When a chromatography machine's cartridge cap isn't in use, it hangs on a ring above the injection valve, and we need the single upright that carries the ring. The datum is the valve's top face, with an M5 thread 7 mm deep; the ring is 4 mm thick with a 4.5 mm hole for an M4 screw, the cap sits on top of it, and the cap's plunger hangs 92 mm below the cap's underside, beside the valve, where it must stay clear of the column's top, 47 mm under the datum. The cap weighs about 3 N, but a hand drawing the plunger up can pull on the ring with 20 N, 43 mm from the upright's axis. Expect solvent drips, and a run of 1,000 a year.

Height is the main choice. At 74 mm the cap's underside lies 78 mm above the valve, so the plunger ends 92 - 78 = 14 mm below the datum and 33 mm above the column.

The post is 8 mm bright bar in 303 stainless steel, sawn to length and passivated. The bar keeps its drawn surface, and only the ends are worked. Below is an M5 stud 6 mm long, which stops short of the bottom of its 7 mm hole, so the shoulder seats first. Above is an M4 thread 7.5 mm deep for the ring's screw.

The shoulder steadies the post. A pull of 20 N tips it over the shoulder's far edge, 43 + 4 = 47 mm away; that makes 940 N mm and puts 940 / 4 = 235 N on the stud. Its thinnest part, the 4 mm thread relief, has 12.6 mm² and sees 19 N/mm².

The model, in OpenSCAD:

```openscad
// Ring post.

$fn = 96;

VALVE_Z = 162;
VALVE_H = 32;
RING_Z = 252;
PITCH_M4 = 0.7;
PITCH_M5 = 0.8;

height = RING_Z - VALVE_Z - VALVE_H / 2;
eps = 0.01;

module drill(d, depth, point = false) {
    tip = point ? d / 2 / tan(70) : 0;
    rotate_extrude()
        polygon([[0, -depth - tip], [d / 2, -depth], [d / 2, eps], [0, eps]]);
}

// A blind thread over its pilot hole.
module tap(d, pitch, depth) {
    drill(d, depth);
    drill(d - pitch, depth + 3 * pitch, point = true);
}

// Revolves a list of [diameter, z] about the z axis.
module turned(profile) {
    rotate_extrude()
        polygon([
            [0, profile[0][1]],
            for (p = profile) [p[0] / 2, p[1]],
            [0, profile[len(profile) - 1][1]]
        ]);
}

// The profile of a thread from its tip to its shoulder at z = 0, with chamfer and relief.
function stud(d, pitch, length) =
    let (
        core = round(10 * (d - 1.3 * pitch)) / 10,
        relief = round(10 * max(1.5, 1.6 * pitch)) / 10
    )
    [
        [core, -length],
        [d, -length + (d - core) / 2],
        [d, -relief],
        [core, -relief],
        [core, 0]
    ];

difference() {
    turned(concat(stud(5, PITCH_M5, 6), [[8, 0], [8, height]]));
    translate([0, 0, height]) tap(4, PITCH_M4, 7.5);
}
```
